When a disposable syringe tip fills, its piston pulls the whole tip upward. This spring keeps the flange down on its seat. Datum: the screw's centre on the housing's back wall; the tip enters from the front.
- Housing: one 2.2 mm tapping screw; the groove's upper wall is 6.4 mm above the datum at the back and rises to 6.7 mm at the front, but from the tip's axis forward it is open over a width of 21 mm.
- Flange: 24 mm across, axis 15 mm in front, upper face 2.45 mm above the datum. It slides in sideways under the spring.
- A 7 mm piston stands on the axis, with a clamp about 13 mm wide around it; both must stay free.
- A latch strip, 5 mm wide, lies on the spring under the same screw.
- Piston pull: 7 N; hold with at least twice that.
- The spring's share of the push-in force: up to 25 N.
- Quantity: 20,000 a year.

The force belongs at the tip's axis, but the piston stands there. So the spring splits into two arms, 15.2 mm apart, which press on either side of it. I stamp it from 0.4 mm 301 spring strip; one piece and one screw do the job.

From the screw tab the strip rises, turns forward and dips to a rounded crown on the flange. Beyond the crown it slopes up again, so the incoming rim lifts it. The root is bent 9.5° further than it sits, which gives the preload.

I aim for 17 N, to be measured. Each 2.6 mm arm then carries 8.5 N at 7.1 mm from the web: 8.5 × 7.1/0.069 mm³ = 870 MPa, which calls for hard-rolled strip. The web joins the arms at the full 20.4 mm width. Below it the tab narrows to 12 mm. Tumbling smooths the edges that rub on the flange.

CAD program (FreeCAD, mm):

```python
"""Flange spring. Two arms press the tip's flange on the groove's lower wall.
From the screw's centre on the back wall: x runs into that wall, so the front is at -x; y runs down."""

import math

import FreeCAD as App
import Part
from FreeCAD import Vector

SMALL_CLEAR = 2.4
LEAF_T = 0.4
LEAF_R = 2.4
LEAF_W, LEAF_ARM, LEAF_TAB, LEAF_WEB = 20.4, 2.6, 12, (-4, -8)
LEAF_LINE = [(-0.2, 2.4), (-0.2, -5.8), (-8.9, -5.8), (-15.6, -2), (-21.2, -7.8)]  # as it sits on a flange


def block(x0, x1, y0, y1, width, z=0):
    """A rectangular pocket from depth x0 to x1."""
    return Part.makeBox(abs(x1 - x0), y1 - y0, width, Vector(min(x0, x1), y0, z - width / 2))


def post(x0, x1, y, z, d):
    """A round hole from depth x0 to x1."""
    return Part.makeCylinder(d / 2, abs(x1 - x0), Vector(min(x0, x1), y, z), Vector(1, 0, 0))


def strip(line, thickness, radius, width):
    """Sheet bent along a centre line in (x, y)."""
    points = [Vector(x, y, -width / 2) for x, y in line]
    ways = [(b - a).normalize() for a, b in zip(points, points[1:])]
    normals = [Vector(-way.y, way.x, 0) for way in ways]
    middle_r = radius + thickness / 2

    def side(offset):
        """The edges of one side of the sheet, from the line's start to its end."""
        edges = []
        start = points[0] + normals[0] * offset
        for i, corner in enumerate(points[1:-1]):
            before, after = ways[i], ways[i + 1]
            half = before.getAngle(after) / 2
            setback = middle_r * math.tan(half)
            inward = (after - before).normalize()
            centre = corner + inward * (middle_r / math.cos(half))
            left_turn = normals[i].dot(after) > 0
            bend_r = middle_r - offset if left_turn else middle_r + offset
            bend_start = corner - before * setback + normals[i] * offset
            bend_end = corner + after * setback + normals[i + 1] * offset
            edges.append(Part.LineSegment(start, bend_start).toShape())
            edges.append(Part.Arc(bend_start, centre - inward * bend_r, bend_end).toShape())
            start = bend_end
        edges.append(Part.LineSegment(start, points[-1] + normals[-1] * offset).toShape())
        return edges

    def end(point, normal):
        """The edge across one end of the sheet."""
        across = normal * (thickness / 2)
        return Part.LineSegment(point + across, point - across).toShape()

    outline = side(thickness / 2)
    outline.append(end(points[-1], normals[-1]))
    outline.extend(reversed(side(-thickness / 2)))
    outline.append(end(points[0], normals[0]))
    return Part.Face(Part.Wire(outline)).extrude(Vector(0, 0, width))


leaf = strip(LEAF_LINE, LEAF_T, LEAF_R, LEAF_W)
leaf = leaf.cut(block(LEAF_WEB[1], -30, -10, 10, LEAF_W - 2 * LEAF_ARM))
for side in (1, -1):
    leaf = leaf.cut(block(1, LEAF_WEB[0], -10, 10, LEAF_W, side * (LEAF_W + LEAF_TAB) / 2))
leaf = leaf.cut(post(1, -1, 0, 0, SMALL_CLEAR))

result = leaf.removeSplitter()
Part.show(result)
```
